A crane-hung glass lifter tilts its pane about a horizontal axis below a lift tube. This part joins the tube's right side to the tilt pin. Datum: the tilt axis, x toward the operator, y up.

- Pivot: flanged bush, 23 mm outside, flange 30 x 1.5 mm.
- It stands in a 16 mm gap between two lugs that tilt with the pane.
- Lift tube: side face from x = 7 to 67, lower end at y = 133.
- Load: half of 8.9 kN (800 kg of glass and the lifter's own 105 kg), pulling down at the pivot. The other side takes the tilt moment.
- Upright, the carrier disc's face stands at x = -30. Turning covers reach x = -26 above y = 70, and turning equipment x = 1 above y = 160.
- With the pane flat, that disc face arrives at y = -30 and must be stopped there.
- Outdoor use; 200 a year.

The outline is flat, so I laser-cut it from 12 mm S355 and weld it to the tube. In the 16 mm gap that leaves 2 mm each side, enough for the bush's 1.5 mm flange.

The eye's 29 mm radius passes the disc with 1 mm to spare. A straight heel at y = -30, from x = 10 to 42, lands on the disc when the pane is flat.

The rear edge stays close to the covers up to y = 105, then cranks forward to x = 16 at y = 170, clear of the turning equipment. Along the tube the link is 42 mm wide, which leaves 9 mm of tube on each side for the weld bead. It overlaps the tube for 152 mm.

At the tube's lower end the link is 64 mm wide. There 4.4 kN acts 26 mm off the section's middle, giving about 20 MPa with the direct pull.

The 23 mm bush seat is reamed after welding, in line with its partner.

The part in CadQuery (millimetres):

```python
"""Fork link."""

import math

import cadquery as cq

TUBE = 50
TUBE_LOW = 55
TUBE_TOP = TUBE_LOW + TUBE
PLATE = 10  # discs, cheeks and ribs
INDEX_TOP = TUBE_TOP + PLATE
BUSH_FLANGE_T = 3
HUB_LOW = INDEX_TOP + BUSH_FLANGE_T
DISC_TOP = HUB_LOW + PLATE
PIVOT_LEVEL = 158
FOOT = DISC_TOP - PIVOT_LEVEL
CLEAR_LEVEL = 136  # of the rear edge, where it starts to crank forward
BACK = CLEAR_LEVEL - PIVOT_LEVEL
LINK_T = 12
LOCK_R = 75
LINK_R = 29
HEEL, LINK_TOP, LINK_CRANK, LINK_LAND = 42, 285, (105, 170), 9
PIVOT_BUSH_D = 23
BAR_DEPTH = 60
BAR_BACK = 165
LOCK_M = 24
lock = False

rear, front = BAR_BACK + LINK_LAND - PIVOT_LEVEL, BAR_BACK + BAR_DEPTH - LINK_LAND - PIVOT_LEVEL
link = (
    cq.Workplane("XY")
    .moveTo(0, -LINK_R)
    .lineTo(PLATE, FOOT)
    .lineTo(HEEL, FOOT)
    .lineTo(front, LOCK_R - LOCK_M)
    .lineTo(front, LINK_TOP)
    .lineTo(rear, LINK_TOP)
    .lineTo(rear, LINK_CRANK[1])
    .lineTo(BACK, LINK_CRANK[0])
    .lineTo(-LINK_R, 0)
    .threePointArc((-LINK_R * math.sqrt(0.5), -LINK_R * math.sqrt(0.5)), (0, -LINK_R))
    .close()
    .extrude(LINK_T)
    .edges("|Z and >Y")
    .fillet(PLATE)
    .faces(">Z")
    .workplane(origin=(0, 0, 0))
    .hole(PIVOT_BUSH_D)
)
if lock:
    link = link.faces(">Z").workplane(origin=(0, LOCK_R, 0)).hole(LOCK_M)

result = link
```
